A 7 kg battery lies crosswise in a small robot and must not slide out through either side door. One of these stops each end. One of the two is undone by hand, from above, at every battery change.

Measured from the middle of the battery's end face, outward, and up from the floor plate:

- Battery end at 0, with a foam pad 56 x 25 mm, 2 mm thick when squeezed, from 8 to 33 mm high.
- Floor plate: M4 threads 15 mm out and 20 mm to either side; the plate ends 21 mm out.
- Thumb screws with 16 mm heads, their undersides 6 mm above the clamped foot.
- A battery plug overhangs from 40 mm up.
- Nuts of the door hinges stand on the plate from 47 mm to either side.
- Push: 300 N, when both leading wheels of the unladen robot hit a sill sideways.
- 800 a year.

A stop that comes off outwards wants its screws on the open side, so this is a plain angle with its foot pointing away from the battery. It is laser-cut from 2 mm mild steel, folded once, tumbled because hands touch it, and powder coated.

The wall is 64 mm wide, enough to back the whole pad and still well clear of the hinge nuts. It rises to 37 mm, because it has to slide out under the plug: that clears the plug by 3 mm and still backs the pad up to its top at 33 mm. A wall of 40 mm would be level with the plug's underside and have no gap there, so the powder coat alone would make it rub.

The 19 mm foot ends flush with the floor plate's edge. Its 4.8 mm holes lie 13 mm from the wall's inner face, which leaves 3 mm between the wall and a thumb screw's head.

The push acts about 20.5 mm up, at the pad's middle. Across the foot at its holes that gives 300 x 20.5 / 36.3 mm³ = 169 MPa, below the steel's 235.

The part in CadQuery (millimetres):

```python
"""Battery clamp. The origin is on the ground under the robot's middle, and +y points outward:
the battery's end face is at y = 175 and the top of the floor plate (BELLY_TOP) at z = 46."""

import cadquery as cq

BELLY_Z, PLATE_T, THIN_T = 43, 3, 2
BELLY_TOP = BELLY_Z + PLATE_T
BELLY_HALF_W = 196
BATTERY = (156, 350, 104)
CLAMP_SCREWS = ((-20, 190), (20, 190))
CLAMP_Y = BATTERY[1] / 2 + 2

half = 32
top = BELLY_TOP + 37  # slides out 3 under the plug

# An upright wall with a foot on the belly plate, joined by a square bend of inside radius THIN_T.
bracket = (
    cq.Workplane("YZ")
    .moveTo(CLAMP_Y, top)
    .lineTo(CLAMP_Y, BELLY_TOP + 2 * THIN_T)
    .tangentArcPoint((CLAMP_Y + 2 * THIN_T, BELLY_TOP), relative=False)
    .lineTo(BELLY_HALF_W, BELLY_TOP)
    .lineTo(BELLY_HALF_W, BELLY_TOP + THIN_T)
    .lineTo(CLAMP_Y + 2 * THIN_T, BELLY_TOP + THIN_T)
    .tangentArcPoint((CLAMP_Y + THIN_T, BELLY_TOP + 2 * THIN_T), relative=False)
    .lineTo(CLAMP_Y + THIN_T, top)
    .close()
    .extrude(half, both=True)
    .edges("|Y and >Z").fillet(5)
    .edges("|Z and >Y").fillet(3)
)

screws = (
    cq.Workplane("XY", origin=(0, 0, BELLY_TOP))
    .pushPoints(CLAMP_SCREWS)
    .circle(4.8 / 2)
    .extrude(THIN_T)
)

result = bracket.cut(screws)
```
